Three of these wheels link sun and ring in a small planetary stage, greased for life; that makes 900 a year.

The sun has 24 teeth and the fixed ring 66, module 0.5, pressure angle 20°. Each wheel turns on a pin 11.25 mm from the sun's axis, through a drawn-cup needle bearing 6.5 mm outside and 6 mm wide, pressed into the wheel. The carrier's face and the underside of the pin's 8 mm head are 6.7 mm apart and limit the wheel endways.

The output shaft turns at up to 2,270 r/min, in both directions. Its torque can reach 3.7 N m when the propeller is stopped suddenly, shared by the three wheels.

The tooth count follows from the neighbours: (66 - 24) / 2 = 21. Each mesh carries 3.7 / 3 / 0.01125 / 2 = 55 N at worst.

Bending is mild: 55 / (6 × 0.5 × 0.33) = 56 MPa. Contact with the sun is about 600 MPa, and each tooth meets both sun and ring thousands of times a minute. So surface hardness decides, and the wheel is case-hardened 16MnCr5.

It is 6.5 mm wide, which leaves 0.1 mm at each end. Small raised bosses, 8.6 mm across and 0.25 mm high, take the rubbing, so the 6 mm wide teeth never touch the carrier.

The bore is 6.48 mm, a press fit for the bearing cup, with a chamfer at the end where the cup enters. About 1.4 mm of steel remains under the tooth roots. The teeth are hobbed on the bore, and after hardening the bore is ground true to them.

The part in build123d (millimetres):

```python
"""Planet."""

import math
from build123d import *

PRESS = 0.02
MODULE, PRESSURE_ANGLE, BACKLASH = 0.5, 20, 0.05
PLANET_TEETH = 21
GEAR_W = 6.5
PLANET_BOSS_D, PLANET_BOSS_H = 8.6, 0.25
NEEDLE_BEARING = (3, 6.5, 6)  # HK0306: bore, outside, width


def tan(degrees):
    return math.tan(math.radians(degrees))


def polar(radius, degrees):
    return radius * math.cos(math.radians(degrees)), radius * math.sin(math.radians(degrees))


def C(size):
    """A corner with this chamfer."""
    return "chamfer", size


def corners(points):
    """Works the corners of a closed outline of (u, v[, corner]). Each gives nodes (u, v, radius of the arc that ends there); a positive radius turns left."""
    worked = []
    for k, (u, v, *corner) in enumerate(points):
        if not corner:
            worked.append([(u, v, 0)])
            continue
        here, (kind, size) = Vector(u, v), corner[0]
        back, on = ((Vector(*points[i % len(points)][:2]) - here).normalized() for i in (k - 1, k + 1))
        leg = size / tan(back.get_angle(on) / 2) if kind == "radius" else size
        radius = math.copysign(size, on.cross(back).Z) if kind == "radius" else 0
        start, end = here + back * leg, here + on * leg
        worked.append([(start.X, start.Y, 0), (end.X, end.Y, radius)])
    return worked


def outline(points, plane=Plane.XY):
    """The sketch of a closed outline."""
    nodes = sum(corners(points), [])
    with BuildSketch(mode=Mode.PRIVATE) as sketch:
        with BuildLine():
            for (*start, _), (*end, radius) in zip(nodes, nodes[1:] + nodes[:1]):
                if radius:
                    RadiusArc(tuple(start), tuple(end), -radius)
                else:
                    Line(tuple(start), tuple(end))
        make_face()
    return plane * sketch.sketch


def half_section(outside, inside):
    """The sketch of a turned piece, from its outside and its inside as (diameter, station[, corner]), both from rear to front."""
    return outline([(d / 2, *rest) for d, *rest in outside + inside[::-1]], Plane.XZ)


def tip_d(teeth):
    return MODULE * (teeth + 2)


def root_d(teeth):
    return MODULE * (teeth - 2.5)


def flank(teeth, inner_d, outer_d, thinned):
    """Three points of an involute flank, as (radius, degrees from the middle of the tooth)."""
    base_d = MODULE * teeth * math.cos(math.radians(PRESSURE_ANGLE))
    half_tooth = (math.pi / 2 - thinned / MODULE) / teeth + tan(PRESSURE_ANGLE) - math.radians(PRESSURE_ANGLE)
    start_d = max(inner_d, base_d)
    rolls = {d: math.acos(base_d / d) for d in (start_d, (start_d + outer_d) / 2, outer_d)}
    return [(d / 2, math.degrees(half_tooth - math.tan(roll) + roll)) for d, roll in rolls.items()]


def toothed(teeth, inner_d, outer_d, thinned=BACKLASH / 2):
    """The sketch of a wheel, with a tooth on +x."""
    points = flank(teeth, inner_d, outer_d, thinned)
    left, right = ([polar(radius, side * angle) for radius, angle in points] for side in (1, -1))
    with BuildSketch(mode=Mode.PRIVATE) as tooth:
        with BuildLine():
            ThreePointArc(*left)
            ThreePointArc(left[-1], (outer_d / 2, 0), right[-1])
            ThreePointArc(*right)
            Polyline(right[0], (0, 0), left[0])
        make_face()
    with BuildSketch(mode=Mode.PRIVATE) as wheel:
        Circle(inner_d / 2)
        with PolarLocations(0, teeth):
            add(tooth.sketch)
    return wheel.sketch


def tooth_gaps(teeth):
    """The sketch of what the hob takes from a blank."""
    with BuildSketch(mode=Mode.PRIVATE) as gaps:
        Circle(tip_d(teeth) / 2 + 1)
        add(toothed(teeth, root_d(teeth), tip_d(teeth) + 0.1), mode=Mode.SUBTRACT)
        fillet(gaps.vertices().filter_by(lambda corner: math.hypot(corner.X, corner.Y) < root_d(teeth) / 2 + 0.01), 0.38 * MODULE)
    return gaps.sketch


PLANET_BORE = NEEDLE_BEARING[1] - PRESS
PLANET = (
    [
        (PLANET_BOSS_D, 0), (PLANET_BOSS_D + 2 * PLANET_BOSS_H, PLANET_BOSS_H), (tip_d(PLANET_TEETH), PLANET_BOSS_H, C(0.3)),
        (tip_d(PLANET_TEETH), GEAR_W - PLANET_BOSS_H, C(0.3)), (PLANET_BOSS_D + 2 * PLANET_BOSS_H, GEAR_W - PLANET_BOSS_H), (PLANET_BOSS_D, GEAR_W),
    ],
    [(PLANET_BORE, 0), (PLANET_BORE, GEAR_W, C(0.3))],
)

with BuildPart() as planet:
    revolve(half_section(*PLANET), Axis.Z)
    extrude(tooth_gaps(PLANET_TEETH), amount=GEAR_W, dir=(0, 0, 1), mode=Mode.SUBTRACT)

result = planet.part
```
